Two parallel bars carry the front of a 650 kg machine on its axle carriage and let the carriage slide sideways by 50 mm each way. Each bar spans two chassis plates, 10 mm thick, with 25.3 mm holes and outer faces 260 mm apart; 24 mm are free beyond each plate. The carriage runs on composite bushes of 25 mm bore and 25 mm length, their middles 49.5 mm either side of the carriage's centre, with rubber wipers beside them. The worst vertical load is 3.8 kN on one bar, half from each plate. Dust and water from the floor reach the bars, which must not creep out sideways. With two in each machine, the yearly number is 300.

Bending is worst with the carriage right over to one side. The far plate then loads the bar 125.5 mm from the nearest bush: 1,900 N x 125.5 mm = 238 N m. On 24.9 mm that is 157 MPa, which hardened shaft steel carries with room for shocks.

Wipers and grit would score soft steel, so the bar is cut from hardened shaft. It is centreless ground to 24.90 mm and hard chromed to 24.95 mm, which leaves 0.05 mm of running clearance in the bushes and resists rust.

The length is 260 mm, flush with the plates' outer faces. Each end is tapped M10, 25 mm deep, for a screw and a washer wider than the plate's hole, so the bar cannot creep out and can be drawn for service. The 1 mm end chamfers lead it past the wiper lips.

The part in OpenSCAD (millimetres):

```openscad
// Guide bar.

$fn = 96;

PITCH = 1.5;  // M10, ISO metric coarse
PIN = 25;
RUN = 0.05;  // running clearance, off the shaft
CHROME = 0.025;  // hard chrome on pins and guide bars, which are drawn before plating
PIN_TAP = 25;
SIDE_Y = 130;
CHAMFER = 1;
eps = 0.01;

length = 2 * SIDE_Y;

// A hole down from the origin.
module drill(d, depth) {
    translate([0, 0, -depth])
        cylinder(d = d, h = depth + eps);
}

// A blind thread, its core drilled three pitches deeper.
module tapped(d, depth, pitch) {
    drill(d, depth);
    drill(d - pitch, depth + 3 * pitch);
}

module bar(r, h, c) {
    rotate_extrude()
        polygon([[0, 0], [r - c, 0], [r, c], [r, h - c], [r - c, h], [0, h]]);
}

difference() {
    bar((PIN - RUN) / 2 - CHROME, length, CHAMFER);
    translate([0, 0, length])
        tapped(10, PIN_TAP, PITCH);
    rotate([180, 0, 0])
        tapped(10, PIN_TAP, PITCH);
}
```
